On each side of a sweeper robot this piece hangs a driven wheel's hub from a welded steel chassis rail; measured from the wheel's axis, which is 170 mm above ground, the rail's outer face spans 150 to 210 mm up. The hub bolts on from outside with a 72 mm spigot, a 158 mm flange and four M8 screws on a 140 mm circle at 45°, and the gearmotor's equal flange is clamped from inside by the same screws. The wheel's centre is 95 mm outside the rail's face and brings 3,000 N upward over a bump together with 500 N sideways at the ground; at least 80 mm must stay clear below, and 400 are needed a year for wet outdoor use.

The piece is a flat hanger in bending, welded to a steel rail, so it is laser cut from S235 and coated with the chassis.

It is 160 mm wide, just over the 158 mm flanges, and 10 mm thick. At the rail's lower edge the wheel load gives 3,000 N × 90 mm = 270 N m and the side force 500 N × 320 mm = 160 N m. On a section of 2,667 mm³ that is 161 MPa, against a yield of 235. An 8 mm plate would reach 254 MPa.

The top edge ends 202 mm above the axis, 8 mm below the rail's top, which leaves a ledge for the weld. The lower corners have a 50 mm radius, and the bottom edge is 90 mm above ground.

A 72.5 mm hole takes the hub's spigot, with four 9 mm holes round it for the M8 screws. All are cut in the same set-up as the outline, so the hub's position depends only on where the plate is welded.

The part in OpenSCAD (millimetres):

```openscad
// Axle plate.

$fn = 96;

AXLE = [1045, 170];
DRIVE_PCD = 140;
RAIL_H = 60;
RAIL_Z = 320;
LUG_T = 10;
RAIL_TOP = RAIL_Z + RAIL_H;
HUB_SPIGOT = 72;

PLATE_W = 160;
PLATE_BOTTOM = -80;
PLATE_TOP = RAIL_TOP - 8 - AXLE[1];
BOTTOM_R = 50;
TOP_R = 8;
eps = 0.01;

module outline() {
    hull()
        for (side = [-1, 1]) {
            translate([side * (PLATE_W / 2 - BOTTOM_R), PLATE_BOTTOM + BOTTOM_R])
                circle(r = BOTTOM_R);
            translate([side * (PLATE_W / 2 - TOP_R), PLATE_TOP - TOP_R])
                circle(r = TOP_R);
        }
}

module hole(d) {
    translate([0, 0, -LUG_T - eps])
        cylinder(d = d, h = LUG_T + 2 * eps);
}

difference() {
    translate([0, 0, -LUG_T])
        linear_extrude(height = LUG_T)
            outline();

    hole(HUB_SPIGOT + 0.5);

    // drive screws
    for (a = [45 : 90 : 315])
        rotate([0, 0, a])
            translate([DRIVE_PCD / 2, 0, 0])
                hole(9);
}
```
